Just below a robot's elbow, one piece ties the two ears of the joint to the two plates of the forearm. Distances are from the middle of the elbow axis, with the arm hanging.

- Ears: inner faces at ±24 mm left and right. Each has two M3 clearance holes, 36 mm down and 5 mm to front and rear.
- Forearm plates: inner faces at ±15 mm front and rear. Each has two M3 clearance holes, 36 mm down and 13 mm to left and right.
- All four neighbours are 3 mm thick and take 8 mm screws.
- The end of the upper arm sweeps a radius of 26 mm about the axis; a servo begins 50 mm down.
- The elbow drives through one ear only, with up to 6 N m.

Four a year.

Four plates meet here on four sides, and the piece between them sets both gaps. A solid block does that best: 48 x 30 mm, milled square from 6061-T6, with threads in its edges.

It is 12 mm thick and sits 30 to 42 mm below the axis. That leaves 4 mm to the sweeping upper arm and 8 mm to the servo, and 4.5 mm of metal above and below each M3 thread.

The screws reach 5 mm into the block, and the holes go 6.8 mm deep. The ones from the ears end almost 3 mm short of those from the forearm plates, so they never meet.

Through one ear, 6 N m on screws 10 mm apart makes 600 N on each. On the forearm side the faces are 30 mm apart, so each plate gets 200 N over two screws.

The part in build123d (millimetres):

```python
"""Cross plate. Origin in its own middle, 36 mm below the elbow axis; x runs left and right, z up."""

from collections import namedtuple
from build123d import *

PITCH = {2.5: 0.45, 3: 0.5, 4: 0.7, 5: 0.8, 6: 1, 8: 1.25}
BRACKET_T = 3  # ears and forearm plates
Servo = namedtuple("Servo", "width length head flange proud cover horn circle rows")
MEDIUM = Servo(40, 61, 13, 34, 3.5, 26, 28, 22, (24, 42))
SMALL = Servo(36, 51, 12, 30, 3, 24, 22, 16, (18, 34))
HORN_RISE = 3.5
CROSS_Z = -36
CROSS_T = 12


def spot(point, way):
    """The place of a screw's seat or a hole's mouth: z points out of the work."""
    return Plane(Vector(point), z_dir=Vector(way)).location


def drill(d, depth, places, above=0.0):
    """Cuts a hole below each place, in the part that is being built."""
    add([p * Solid.make_cylinder(d / 2, depth + above, Plane.XY.offset(-depth)) for p in places], mode=Mode.SUBTRACT)


Screws = namedtuple("Screws", "kind d length places")
BUTTON = "Button screw"
STANDOFF = "Standoff"
STUD = 4  # the threaded end of a standoff


def on_x(x, points, way=1):
    return [spot((x, u, v), (way, 0, 0)) for u, v in points]


def on_y(y, points, way=1):
    return [spot((u, y, v), (0, way, 0)) for u, v in points]


def both_ways(on, at, points):
    return on(at, points, 1) + on(-at, points, -1)


def tap(*sets, at=Location(), beyond=0):
    """Tapped holes, three pitches deeper than the screws reach."""
    for s in sets:
        reach = STUD if s.kind == STANDOFF else s.length
        drill(s.d, reach + round(3 * PITCH[s.d] + 0.3, 1) + beyond, [at.inverse() * p for p in s.places], above=0.8)


def horn_top(servo):
    return servo.flange / 2 + servo.proud + HORN_RISE


EAR_SCREWS = Screws(BUTTON, 3, 8, both_ways(on_x, horn_top(MEDIUM) + BRACKET_T, [(y, CROSS_Z) for y in (-5, 5)]))
LADDER_FACE = SMALL.flange / 2 + BRACKET_T
LADDER_TOP_SCREWS = Screws(BUTTON, 3, 8, both_ways(on_y, LADDER_FACE, [(-13, CROSS_Z), (13, CROSS_Z)]))

with BuildPart() as plate:
    Box(2 * horn_top(MEDIUM), SMALL.flange, CROSS_T)
    tap(EAR_SCREWS, LADDER_TOP_SCREWS, at=Pos(0, 0, CROSS_Z))

result = plate.part
```
